An endless toothed belt runs round a tapered track arm on an outdoor robot, and this is the free roller at the arm's narrow end. The belt is HTD 8M, 104 teeth long and 60 mm wide, with a guide rib 9 mm wide and 6 mm high along its middle. Its other pulley has 64 teeth, 227.4 mm away. The roller turns on two sealed bearings, 24 mm outside and 6 mm wide, whose facing sides are 32 mm apart on a fixed axle, centred on the belt. Arm plates stand 24 mm to one side of the belt's middle and 31 mm to the other. The belt pulls with 300 N and the ground can add 400 N. We need 160 a year.

With this belt and centre distance, the small pulley comes out at 28 teeth, 69.9 mm across. A mould doesn't pay for 160 a year, so it is turned from acetal rod, which is light, doesn't rust and runs quietly on the belt.

The nearer plate sets the width: 46 mm leaves 1 mm beside it, and the belt overhangs evenly. A slot 10 mm wide and 6.6 mm deep round the middle takes the guide rib. It also cuts the tooth grooves into two lengths of 18 mm, so a slim cutter can mill them from each face.

The bearing seats are 7 mm deep and 23.92 mm in diameter, because plastic needs a firmer press than metal. If 700 N is shared by two bearings, each seat sees 350 / (24 × 6) = 2.4 MPa. A 20 mm bore between them leaves shoulders for the outer rings.

The part in CadQuery (millimetres):

```python
"""Tip pulley. One face lies on z = 0, and the belt's middle at z = 23."""

from math import hypot, pi
import cadquery as cq

EDGE = 0.5  # lead-in chamfers
PLASTIC_PRESS = 0.08  # comes off the diameter of the bearing seats
BELT_PITCH = 8
CORD_DEPTH = 0.7
PULLEY_TEETH, TIP_TEETH = 64, 28
PULLEY_R = PULLEY_TEETH * BELT_PITCH / (2 * pi)
TIP_W = 46
GROOVE_W, GROOVE_DEPTH, GROOVE_ROUND = 5.4, 3.6, 0.8
GUIDE_SLOT_W, GUIDE_SLOT_DEPTH = 10, 6.6
TIP_BEARING_OD = 24
TIP_SEAT = 7
TIP_BORE = 20
TIP_INSIDE = [(TIP_BEARING_OD - PLASTIC_PRESS, TIP_SEAT), (TIP_BORE, TIP_W - TIP_SEAT), (TIP_BEARING_OD - PLASTIC_PRESS, TIP_W)]


def skin(steps, way=1, edge=EDGE):
    """The (radius, z) corners of a stepped shaft (way 1) or bore (way -1), with its sharp edges chamfered."""
    radii, ends = [d / 2 for d, _ in steps], [0] + [z for _, z in steps]
    corners = []
    for k, r in enumerate(radii):
        for other, z, inward in ((k - 1, ends[k], 1), (k + 1, ends[k + 1], -1)):
            proud = way * (r - radii[other]) if 0 <= other < len(radii) else 2 * edge
            corners += [(r - way * edge, z), (r, z + inward * edge)][::inward] if edge and proud >= 2 * edge else [(r, z)]
    return corners


def pulley_diameter(teeth):
    return round(teeth * BELT_PITCH / pi - 2 * CORD_DEPTH, 1)


def pulley_teeth(teeth, width):
    """An HTD 8M pulley, with a groove on +x."""
    tip = pulley_diameter(teeth) / 2
    return (
        cq.Workplane("XY")
        .circle(tip)
        .extrude(width)
        .polarArray(tip, 0, 360, teeth)
        .slot2D(2 * GROOVE_DEPTH, GROOVE_W)
        .cutThruAll()
        .edges("|Z")
        .filter(lambda e: hypot(e.Center().x, e.Center().y) > tip - 0.01)
        .fillet(GROOVE_ROUND * tip / PULLEY_R)
    )


def guide_slot(teeth, z):
    """The slot round a pulley in which the belt's guide rib runs."""
    tip = pulley_diameter(teeth) / 2
    return (
        cq.Workplane("XY", origin=(0, 0, z - GUIDE_SLOT_W / 2))
        .circle(tip + GUIDE_SLOT_DEPTH)
        .circle(tip - GUIDE_SLOT_DEPTH)
        .extrude(GUIDE_SLOT_W)
    )


inside = (
    cq.Workplane("XZ")
    .polyline([(0, 0), *skin(TIP_INSIDE, -1), (0, TIP_W)])
    .close()
    .revolve(360, (0, 0, 0), (0, 1, 0))
)

pulley = pulley_teeth(TIP_TEETH, TIP_W).cut(guide_slot(TIP_TEETH, TIP_W / 2)).cut(inside)

result = pulley
```
